This pin locates a wafer pod; its V groove slides down onto the pin's shoulder thousands of times, in a cleanroom. We use 6,000 a year.

Take the top of the 3 mm base plate as datum. The head follows SEMI E57: 12 ±0.05 mm across, top 15 mm up, tip radius 15 mm about the axis, shoulder radius 15 mm centred 2 mm up and 6 mm beyond the axis, blended by 2 mm. Below, the pin passes an 8 mm H7 hole in the plate and enters an 8 mm recess in a foot, 3 mm deep. An M4 screw comes up from the foot and ends 1.5 mm above datum. Tightening it must turn neither pin nor foot. The load is 90 N down.

The standard fixes the head, so the choices lie in the material and below the plate. I turn the pin from 304 stainless bar and polish it, since the pod slides on it and no coating can then flake off.

The spigot is 8.03 mm, a press fit in the plate and in the foot. That friction holds both against the screw's torque without a key or flat. It is 5.5 mm long: 3 mm through the plate and 2.5 mm into the 3 mm recess. The 0.5 mm left over makes sure the 12 mm shoulder, not the spigot's end, lands and carries the 90 N. A 0.3 mm chamfer leads it in.

The M4 thread is 9 mm deep and the screw uses 7 mm of it. The tap drill goes to 11.5 mm, so the tap has room in the blind hole.

The part in CadQuery (millimetres):

```python
"""Pin."""

import math
import cadquery as cq

PIN_D, PIN_H, PIN_R, PIN_BLEND = 12, 13, 15, 2
DATUM = 2
SPIGOT_D = 8.03
SPIGOT_L = 5.5
PIN_THREAD = [(4, 9), (3.3, 11.5)]  # steps of a hole as (diameter, depth)
EDGE = 0.3  # break of machined edges
DRILL_POINT = 140


def drilled(z, *steps):
    """A stepped hole with a drill's point, going up from height z."""
    points = [(0, z)]
    start = z
    for d, depth in steps:
        points += [(d / 2, start), (d / 2, z + depth)]
        start = z + depth
    points.append((0, start + d / 2 / math.tan(math.radians(DRILL_POINT / 2))))
    return cq.Workplane("XZ").polyline(points).close().revolve(360, (0, 0, 0), (0, 1, 0))


def on_circle(centre, radius, angle):
    return (centre[0] + radius * math.cos(angle), centre[1] + radius * math.sin(angle))


def pin_profile():
    """SEMI E57 head: a tip of R15 about the axis and a shoulder of R15 about the far side, blended by R2."""
    r, height = PIN_D / 2, DATUM + PIN_H
    tip, shoulder = (0, height - PIN_R), (-r, DATUM)
    reach = PIN_R - PIN_BLEND  # from the centre of a large arc to that of its blend

    # blend between the cylinder and the shoulder
    low_x = r - PIN_BLEND
    low = (low_x, DATUM + math.sqrt(reach**2 - (low_x + r) ** 2))
    low_angle = math.atan2(low[1] - shoulder[1], low[0] - shoulder[0])

    # blend between the shoulder and the tip
    rise = shoulder[1] - tip[1]
    span = math.hypot(r, rise)
    across = math.sqrt(reach**2 - (span / 2) ** 2)
    high = (
        (tip[0] + shoulder[0]) / 2 + across * rise / span,
        (tip[1] + shoulder[1]) / 2 + across * r / span,
    )
    high_angle = math.atan2(high[1] - shoulder[1], high[0] - shoulder[0])
    tip_angle = math.atan2(high[1] - tip[1], high[0] - tip[0])

    profile = (
        cq.Workplane("XZ")
        .moveTo(0, -SPIGOT_L)
        .lineTo(SPIGOT_D / 2 - EDGE, -SPIGOT_L)
        .lineTo(SPIGOT_D / 2, -SPIGOT_L + EDGE)
        .lineTo(SPIGOT_D / 2, 0)
        .lineTo(r, 0)
        .lineTo(r, low[1])
    )
    for centre, radius, start, end in (
        (low, PIN_BLEND, 0, low_angle),
        (shoulder, PIN_R, low_angle, high_angle),
        (high, PIN_BLEND, high_angle, tip_angle),
    ):
        profile = profile.threePointArc(
            on_circle(centre, radius, (start + end) / 2), on_circle(centre, radius, end)
        )
    return profile.threePointArc(
        on_circle(tip, PIN_R, (tip_angle + math.pi / 2) / 2), (0, height)
    ).close()


pin = pin_profile().revolve(360, (0, 0, 0), (0, 1, 0))
pin = pin.cut(drilled(-SPIGOT_L, *PIN_THREAD))

result = pin
```
